When a robot's arm falls too far forward, two rubber buffers catch it, one under each beam. Each buffer needs a support that stands on the turntable.

Datum: the shoulder axis. The turntable's top is 380 mm below it. Two M12 screws come up through the turntable, 52 mm apart fore and aft, centred 195 mm ahead of the axis. The buffer's steel foot measures 50 × 35 mm, long side in the arm's plane, and is held by one M8 screw in its middle. Its seat is centred 226 mm ahead of the axis and 236 mm below it, and faces up, tilted 12° forward. The column's wall stands 41 mm outward from the buffer's middle plane. Inward, a distribution box 80 mm high stands on the turntable, 19 mm from that plane.

The blow is 30 kN, square to the seat. Expect it rarely, but it mustn't bend anything. Quantity: 600 a year.

First I follow the force. From the seat it runs down and 12° backward, and over the 144 mm to the turntable it moves 31 mm to the rear. It lands 195 mm ahead of the axis, midway between the two M12 screws. A straight leaning post therefore takes the blow in plain compression. Its foot is level, though, so 30 × sin 12° = 6.2 kN pushes it to the rear, and friction must hold that. At a friction of 0.15 this takes 6.2/0.15 = 41 kN of pressure: the blow itself brings 29 kN, and the two M12 screws, fully tightened, far more than the other 12 kN.

The post is 30 mm thick, which leaves 4 mm to the distribution box, and tapers from 96 mm at the foot to 56 mm at the head. The buffer's foot overhangs it by 2.5 mm on each side, and bears on 50 × 30 mm of the head, less 50 mm² for the M8 hole. The stress there is 30,000/1,450 = 21 MPa, so 6061-T6 is ample and steel would only add weight.

The outline is milled from plate. Foot and head are then drilled in a jig, because the seat is tilted. The M12 threads are 28 mm deep, the buffer's M8 thread 14 mm. The post's rear edge leans over the rear M12 hole, and this sets the foot's length. A foot of 84 mm would leave 1.4 mm of wall at the thread's end and 0.8 mm at the drill's end, where the drill can break through. The 96 mm foot, 6 mm longer at each end, leaves 5 mm. The head's corners are rounded by 3 mm, and the post is painted.

The part in CadQuery (millimetres):

```python
"""Stop post, drawn in side view: X to the rear, Y up, the origin on the shoulder axis in the post's middle plane."""

from math import radians, tan
import cadquery as cq

SHOULDER_HEIGHT = 480
DRAFT = 1.5
SLOPE = tan(radians(DRAFT))
PITCH = {3: 0.5, 4: 0.7, 5: 0.8, 6: 1, 8: 1.25, 10: 1.5, 12: 1.75, 14: 2, 16: 2, 20: 2.5, 25: 1.5}
BUFFER_SIZE = (50, 35)
BUFFER_LENGTH = 65
TABLE_TOP = 100
FOOT_Y = TABLE_TOP - SHOULDER_HEIGHT
SHOULDER_STOPS = ((102, 270), (-82, 220))  # the lean at which both beams meet their buffers, and how far along them
POST_X, POST_Z, POST_THICK, POST_FOOT, POST_SCREW_PITCH = (-195, 228), 129, 30, (96, 84), 52  # the front post leans over its rear screw, and needs the longer foot; the rear post has no room for it
LUG_THREAD = 28
SHANK_HALF = 122


def shoulder_stop(k):
    """The seat of a shoulder buffer in the column's side view, Z toward the beam."""
    lean, station = SHOULDER_STOPS[k]
    return (
        cq.Location((0, 0, 0), (0, 0, 1), lean)
        * cq.Location((0, station, 0), (0, 1, 0), 90 if lean > 0 else -90)
        * cq.Location((0, 0, POST_Z * SLOPE - SHANK_HALF - BUFFER_LENGTH), (0, 0, 1), 90)
    )


def post_screws(k):
    return [
        cq.Location((POST_X[k] + x, FOOT_Y, 0), (1, 0, 0), 90)
        for x in (-POST_SCREW_PITCH / 2, POST_SCREW_PITCH / 2)
    ]


def tap(body, places, thread, depth):
    """Tapped holes at the major diameter, drilled three pitches deeper."""
    core, end = (thread - PITCH[thread]) / 2, -depth - 3 * PITCH[thread]
    tool = (
        cq.Workplane("XZ")
        .polyline([
            (0, end - 0.6 * core), (core, end), (core, -depth),
            (thread / 2, -depth), (thread / 2, 0.5), (0, 0.5),
        ])
        .close()
        .revolve(360, (0, 0, 0), (0, 1, 0))
    )
    for at in places:
        body = body.cut(cq.Workplane(obj=tool.val().moved(at)))
    return body


def make_stop_post(k):
    """Stands on the turntable under a beam of the link arm, and takes its buffer's blow in compression."""
    seat = shoulder_stop(k)
    half = (BUFFER_SIZE[0] + 6) / 2
    left, right = sorted((seat * cq.Location((x, 0, 0))).toTuple()[0][:2] for x in (-half, half))
    post = (
        cq.Workplane("XY")
        .polyline([
            (POST_X[k] - POST_FOOT[k] / 2, FOOT_Y),
            (POST_X[k] + POST_FOOT[k] / 2, FOOT_Y),
            right,
            left,
        ])
        .close()
        .extrude(POST_THICK / 2, both=True)
        .edges("|Z")
        .filter(lambda e: e.Center().y > FOOT_Y + 1)
        .fillet(3)
    )
    post = tap(post, post_screws(k), 12, LUG_THREAD)
    return tap(post, [seat], 8, 14)


result = make_stop_post(0)
```
